This plate carries everything on a small four-wheeled classroom robot; 10,000 a year. Datum: the midpoint between the wheels, x sideways, y to the rear, in mm.

- M3 screws pass through for posts at (±18.5, -4.5 and 32.5), (±19, 54 and 77) and (±12.7, -62.5).
- Four steel motor brackets lie underneath, each held by M3 screws at x = ±12.8 and ±21, y = ±44.5. Each has an upright tab, 6 wide in y, that aims its wheel. With its bend the tab spans x = 3.6 to 6.6 either side, and it may rise 3 above the plate's underside. The bracket's foot covers x = 8.6 to 27.6 and reaches 6 either side of its screws in y.
- An antenna socket with a 6.35 thread is clamped at (36, -11.5).
- Eight 1.3 leads rise at (0, 13.5), and a thin coaxial lead at (0, -33).
- Tyres of radius 33 turn about y = ±65, their inner faces at x = ±49.5.
- One wheel may be pushed up with 15 N, 62.5 from the centreline.
- Pupils need spare fixing places. The hole pattern may change yearly.

Everything asked for is a hole or slot in a flat plate, and the pattern may change each year, so the deck is laser-cut acrylic with no mould to alter. It is 3 mm thick, which leaves the bracket tabs flush with the top. If only a 30 mm strip takes the 15 N wheel load, the stress is highest at the front lead hole, which leaves 24 mm of the strip: about 15 x 62.5 / 36 = 26 MPa, under half of acrylic's strength of some 70 MPa. At the inner end of a front tab slot it is nearly as high, about 15 x 59.3 / 35.8 = 25 MPa. The slot's 0.4 mm corners raise it locally, so a crack would start there.

The plate is 86 mm wide and so clears the tyres by 6.5 mm each side. It runs from y = -75 to 85, with an oval nose and 10 mm tail corners.

Screw holes are 3.2 mm. The tab slots are 6.15 mm wide for 6 mm tabs, because they set the wheels' direction; the screws have more play. The lead hole for the eight leads is 12 mm. The front one is 6 mm, ample for one thin lead; at 12 mm it would leave only 15.3 mm of the strip beside a tab slot and raise the stress there to about 15 x 59.3 / 22.9 = 39 MPa, over half of acrylic's strength.

For the pupils there are two 10 mm holes beside the middle posts and sixteen 7 x 3 mm slots along the edges. Two spare screw holes are at (±20.5, -54), where an M3 nut under the plate clears the brackets' feet by 0.3 mm. At y = -51 the feet would reach 1.1 mm under the holes, and an M3 screw would not pass.

The part in build123d (millimetres):

```python
"""Deck."""

import math
from build123d import *

CUT = Mode.SUBTRACT
WHEELBASE = 130
GEARBOX_X = 37
CASE_HALF = 9.4
MOUNT_X = 20.5
DECK_T = 3
DECK_W = 86
DECK_FRONT = -75
DECK_REAR = 85
DECK_NOSE = 32
DECK_CORNER = 10
M3_HOLE = 3.2
ANGLE_T = 2
ANGLE_R = 1
TOE_AT = 24
TOE_W = 6
TOE_PLAY = 0.15
ANGLE_X = GEARBOX_X - CASE_HALF
ANGLE_Y = WHEELBASE / 2 - MOUNT_X
ANGLE_HOLES = (6.6, 14.8)  # inboard of the bracket's outer face; tapped M3 in the bracket, plain holes in this plate
LEAD_HOLES = [(0, 13.5, 12), (31, 13.5, 10), (-31, 13.5, 10), (0, -33, 6)]  # the front one is small, to spare the strip between the tab slots
SPARE_HOLES = [(s * 20.5, -54) for s in (-1, 1)]  # an M3 nut clears the brackets' feet
TIE_SLOT, TIE_X, TIE_PITCH, TIE_ROWS, TIE_COUNT = (7, 3), 36, 6, (-31, 43), 4
ANTENNA_AT = (36, -11.5)
SMA_HOLE = 6.5
DRIVER_Y = 14
DRIVER_HOLES = 37
STAND_POSTS = [(s * 12.7, -62.5) for s in (-1, 1)]
BOX_AT = (2.5, 65.5)
BOX_POSTS = [(x, BOX_AT[1] + y) for x in (-19, 19) for y in (-11.5, 11.5)]
CORNERS = [("front left", 1, -1, 19), ("front right", -1, -1, 29), ("rear right", -1, 1, 40), ("rear left", 1, 1, 45)]


def both(v):
    return (-v, v)


def driver_holes():
    return [(x, y) for x in both(DRIVER_HOLES / 2) for y in both(DRIVER_HOLES / 2)]


DRIVER_POSTS = [(x, DRIVER_Y + y) for x, y in driver_holes()]
POSTS = DRIVER_POSTS + BOX_POSTS + STAND_POSTS
ANGLE_SCREWS = [(side * (ANGLE_X - hole), end * ANGLE_Y) for _, side, end, _ in CORNERS for hole in ANGLE_HOLES]

waist = DECK_FRONT + DECK_NOSE
with BuildPart() as deck:
    with BuildSketch() as plan:
        with BuildLine():  # the nose is an oval of three arcs
            small = 25
            across, along = DECK_W / 2 - small, DECK_NOSE - small
            large = small + (across ** 2 + along ** 2) / (2 * along)
            turn = math.asin(across / (large - small))
            x, y = large * math.sin(turn), DECK_FRONT + large * (1 - math.cos(turn))
            ThreePointArc((-x, y), (0, DECK_FRONT), (x, y))
            RadiusArc((x, y), (DECK_W / 2, waist), -small)
            RadiusArc((-DECK_W / 2, waist), (-x, y), -small)
            Polyline((DECK_W / 2, waist), (DECK_W / 2, DECK_REAR), (-DECK_W / 2, DECK_REAR), (-DECK_W / 2, waist))
        make_face()
        fillet(plan.vertices().group_by(Axis.Y)[-1], DECK_CORNER)  # the tail
        with Locations(*POSTS, *ANGLE_SCREWS, *SPARE_HOLES):
            Circle(M3_HOLE / 2, mode=CUT)
        with Locations(ANTENNA_AT):
            Circle(SMA_HOLE / 2, mode=CUT)
        for x, y, d in LEAD_HOLES:
            with Locations((x, y)):
                Circle(d / 2, mode=CUT)
        with Locations(*[(0, y) for y in TIE_ROWS]):
            with GridLocations(2 * TIE_X, TIE_PITCH, 2, TIE_COUNT):
                RectangleRounded(*TIE_SLOT, 0.8, mode=CUT)
        toe = ANGLE_T + ANGLE_R  # with its bend
        with GridLocations(2 * (ANGLE_X - TOE_AT) + toe, 2 * ANGLE_Y, 2, 2):
            RectangleRounded(toe + 0.8, TOE_W + TOE_PLAY, 0.4, mode=CUT)
    extrude(amount=DECK_T)

result = deck.part
```
